- Closes the open gripping side of two air-driven rubber fingers and touches the food.
- Datum: the finger cuff's top, z = 0, midway between the fingers; joint face at x = -10.5, the item toward minus x.
- Fingers: silicone of 80 Shore A, meeting this piece over z = 0 to -30. At the top a cuff 7 mm high joins them; below it a gap of 1.5 to 4 mm parts them. Five folds per finger start at z = -9.4, pitch 3.9 mm, and fan from 1° to 9°. They are hollow and open to the joint, with webs between that are solid but for an air groove 2.2 mm wide, along the joint at y = ±6.5. At z = -30 a shoulder of each finger, out to x = -15.3, meets this piece's lower end.
- In the cuff lies an aluminium clamp plate. Its edge is flush with the joint face over y = ±12 and z = -1.6 to -5.6.
- Each finger has a cloth strip 6.5 x 28 x 0.3 mm in the joint, centred at y = ±7.1, top at z = -1. It must not hold the joint open.
- Air behind it: -80 to +250 kPa, 280 at most. Bends 20° each way.
- Room: out to x = -16.
- Make 1,000 a year.

This piece is bonded to the fingers and bends with them. Both favour the fingers' own material, so it is a food-grade silicone of 80 Shore A, injected and post-cured.

The wall is 1.5 mm thick between the upper ribs and thickens toward the lower end. The ribs stand up to 2.3 mm further out and carry on the fingers' folds at the same pitch and fan, so that the grooves run on across the joint. They do not ease the bend: they are solid and lie over the hollow folds, where the fingers flex, so up to 3.8 mm of rubber has to bend there. Shared over five folds, 20° is 4° each, which moves a rib's crest by 3.8 x tan 4° = 0.27 mm, a tenth of its 2.8 mm thickness. Silicone bears that, but it takes some of the air's force. They also give the item a grooved face to rest on.

The joint side is flat, which makes one mould half a plain plate with two pads. The pads form recesses 0.3 mm deep and 0.2 mm longer and wider than the strips. The cloth then lies flush and, save where the hollow folds run past its edges, the faces close round it. They are silicone on silicone, except in the cuff, where this piece and 4 mm of each cloth lie on the clamp plate's aluminium edge; that edge needs a primer for silicone before bonding. At least 1.2 mm of rubber remains over the middle of the cloth, and about 0.7 mm at its edges, where the finger is rounded.

One piece covers both fingers, joined at the cuff, so a pair needs a single bonding step.

CAD program (build123d, mm):

```python
"""Finger sole. The ribbed gripping wall of both bellows, with a recess for each strain strip."""

import functools
from math import acos, atan2, cos, hypot, radians, sin, tan
from build123d import *

EDGE = 0.3  # broken edges
CUFF_H, CUFF_BACK, CUFF_Y, CUFF_WAIST_Y, CUFF_R, CUFF_EDGE = 7, 8.2, 14.8, 13.7, 3.5, 0.7
CUFF_SWEEP, CUFF_RIB_T = 12, 2.5  # the back of the cuff sweeps up
FINGER_TOP = -4
GRIP_X, GRIP_KNEE_Z, GRIP_KNEE_R = -12, -29, 20  # the gripping side
BACK_X, BACK_KNEE, BACK_KNEE_R = 6.6, (2.6, -36), 22
TIP, TIP_R = (-42.3, -58.3), 5
OUTER_Y, SLIT_Y = (13.4, 9.8), (2.1, 0.6)  # a finger's flanks at its top and at its tip
FINGER_R, RIB_R = 3.6, 3.8
RIBS, RIB_T, RIB_FIRST, RIB_PITCH, RIB_TILT, RIB_FAN = 5, 2.8, -9.4, 3.9, 1, 2
RIB_GRIP, RIB_BACK, RIB_SIDE = 2.3, 1.8, 0.8
WEB_SIDE, WEB_BACK, WEB_R, VALLEY_R = 1.7, 0.4, 2, 0.4
SOLE_X, SOLE_END, KEEL_X = -10.5, -30, -8.7  # a bonded sole lets the core out; the valleys stop short of it and leave a land for the bond
STRIP_W, STRIP_T, STRIP_L, STRIP_Y, STRIP_TOP, STRIP_PLAY = 6.5, 0.3, 28, 7.1, -1, 0.2  # in a recess of the sole


def tip_tangent(knee, side):
    """Where the straight from a knee meets the round of the tip."""
    dx, dz = knee[0] - TIP[0], knee[1] - TIP[1]
    angle = atan2(dz, dx) + side * acos(TIP_R / hypot(dx, dz))
    return TIP[0] + TIP_R * cos(angle), TIP[1] + TIP_R * sin(angle)


GRIP_END, BACK_END = tip_tangent((GRIP_X, GRIP_KNEE_Z), 1), tip_tangent(BACK_KNEE, -1)
FINGER_END = TIP[1] - TIP_R


def flank(ends, z):
    """The y of a finger's tapered flank at the height z."""
    return ends[0] + (ends[1] - ends[0]) * (z - FINGER_TOP) / (FINGER_END - FINGER_TOP)


def finger_body():
    """One finger without its ribs and valleys."""
    with BuildPart() as body:
        with BuildSketch(Plane.XZ):
            with BuildLine():
                FilletPolyline((GRIP_X, 0), (GRIP_X, GRIP_KNEE_Z), GRIP_END, radius=GRIP_KNEE_R)
                ThreePointArc(GRIP_END, (TIP[0] - TIP_R, TIP[1]), BACK_END)
                FilletPolyline(BACK_END, BACK_KNEE, (back_x(0), 0), radius=BACK_KNEE_R)
                Line((back_x(0), 0), (GRIP_X, 0))
            make_face()
        extrude(amount=CUFF_Y, both=True)
        with BuildSketch(Plane.YZ):
            heights = (FINGER_END - 1, FINGER_TOP)
            Polygon(*[(flank(OUTER_Y, z), z) for z in heights], *[(flank(SLIT_Y, z), z) for z in heights[::-1]], align=None)
        extrude(amount=2 * TIP[0], both=True, mode=Mode.INTERSECT)
        fillet([e for e in body.edges() if abs(e.tangent_at(0.5).Y) < 0.5 and e.center().Z < FINGER_TOP - 1], FINGER_R)
    return body.part


def back_x(z):
    """The x of a finger's straight back, above the knee."""
    return BACK_X + (BACK_KNEE[0] - BACK_X) * (z - FINGER_TOP) / (BACK_KNEE[1] - FINGER_TOP)


def station(k):
    """The plane of rib k, x out from the gripping side, and there the finger's depth and flanks. The ribs fan out; halves of k are the webs."""
    z, tilt = RIB_FIRST - k * RIB_PITCH, RIB_TILT + k * RIB_FAN
    drop = (back_x(z) - GRIP_X) * tan(radians(tilt))
    depth = (back_x(z - drop) - GRIP_X) / cos(radians(tilt))
    return Plane(Pos(GRIP_X, 0, z) * Rot(0, tilt, 0)), depth, flank(SLIT_Y, z - drop / 2), flank(OUTER_Y, z - drop / 2)


def slab(plane, x0, x1, y0, y1, corner, thick, round_rim=True):
    """A plate with round corners about a plane: a rib or a web."""
    with BuildPart() as plate:
        with BuildSketch():
            with Locations(((x0 + x1) / 2, (y0 + y1) / 2)):
                RectangleRounded(x1 - x0, y1 - y0, corner)
        extrude(amount=thick / 2, both=True)
        if round_rim:
            fillet(plate.edges().filter_by(Plane.XY), thick / 2 - 0.1)
    return plane * plate.part


def rib(k):
    plane, depth, y0, y1 = station(k)
    return slab(plane, -RIB_GRIP, depth + RIB_BACK, y0 - RIB_SIDE, y1 + RIB_SIDE, RIB_R, RIB_T)


def web(k):
    """The web over rib k."""
    plane, depth, y0, y1 = station(k - 0.5)
    return slab(plane, SOLE_X - GRIP_X - 1, depth - WEB_BACK, y0 + WEB_SIDE, y1 - WEB_SIDE, WEB_R, RIB_T, round_rim=False)


def above_cuff():
    """What lies over the cuff's top: flat at z = 0, then swept up toward the back."""
    with BuildPart() as above:
        with BuildSketch(Plane.XZ) as side:
            with Locations((CUFF_SWEEP, 0)):
                Rectangle(3 * CUFF_SWEEP, 2 * CUFF_SWEEP, align=(Align.MAX, Align.MIN))
            fillet(side.vertices().group_by(Axis.Y)[0].sort_by(Axis.X)[-1], CUFF_SWEEP)
        extrude(amount=2 * CUFF_Y, both=True)
    return above.part


def cuff():
    with BuildPart() as block:
        with BuildSketch(Plane.XY.offset(-CUFF_H)) as plan:
            Polygon((GRIP_X - 0.2, -CUFF_WAIST_Y), (CUFF_BACK, -CUFF_Y), (CUFF_BACK, CUFF_Y), (GRIP_X - 0.2, CUFF_WAIST_Y), align=None)
            fillet(plan.vertices(), CUFF_R)
        extrude(amount=2 * CUFF_H)
        add(above_cuff(), mode=Mode.SUBTRACT)
        fillet(block.edges().filter_by(Axis.Z, reverse=True), CUFF_EDGE)
    return block.part


@functools.cache
def finger_skin():
    """The outside of a finger pair with its sole, as one solid."""
    last = station(RIBS - 1)[0]
    with BuildPart() as finger:  # the solid end, and the keel along the gripping side
        add(finger_body())
        with BuildSketch(Plane.XZ):
            ends = [last.from_local_coords((x - GRIP_X, 0, 0)) for x in (KEEL_X, 2 * CUFF_BACK)]
            Polygon(*[(p.X, p.Z) for p in ends], *[(p.X, 0) for p in ends[::-1]], align=None)
        extrude(amount=CUFF_Y, both=True, mode=Mode.SUBTRACT)
    with BuildPart() as skin:
        add([cuff(), *[rib(k) for k in range(RIBS)]])
        add([web(k) for k in range(RIBS)])
        fillet(skin.edges(Select.NEW), VALLEY_R)
        add(finger.part)
        split(bisect_by=Plane.XZ, keep=Keep.BOTTOM)
        mirror(about=Plane.XZ)
        for z in (-CUFF_RIB_T / 2, RIB_FIRST + RIB_PITCH):  # two ribs run out into the cuff's flanks
            add(slab(Plane.XY.offset(z), GRIP_X - RIB_GRIP, CUFF_BACK - CUFF_R, EDGE - CUFF_Y, CUFF_Y - EDGE, CUFF_R, CUFF_RIB_T))
    return skin.part


def sole_zone():
    """The corner of the finger pair that is the sole."""
    with BuildPart() as zone:
        with Locations((SOLE_X, 0, SOLE_END)):
            Box(CUFF_Y, 3 * CUFF_Y, CUFF_H - SOLE_END, align=(Align.MAX, Align.CENTER, Align.MIN))
    return zone.part


STRIPS = [Pos(SOLE_X, y, STRIP_TOP) for y in (-STRIP_Y, STRIP_Y)]

skin = finger_skin()
with BuildPart() as sole:
    add(skin)
    add(sole_zone(), mode=Mode.INTERSECT)
    with Locations(*[place * Pos(0, 0, -STRIP_L / 2) for place in STRIPS]):
        Box(2 * STRIP_T, STRIP_W + STRIP_PLAY, STRIP_L + STRIP_PLAY, mode=Mode.SUBTRACT)

result = sole.part
```
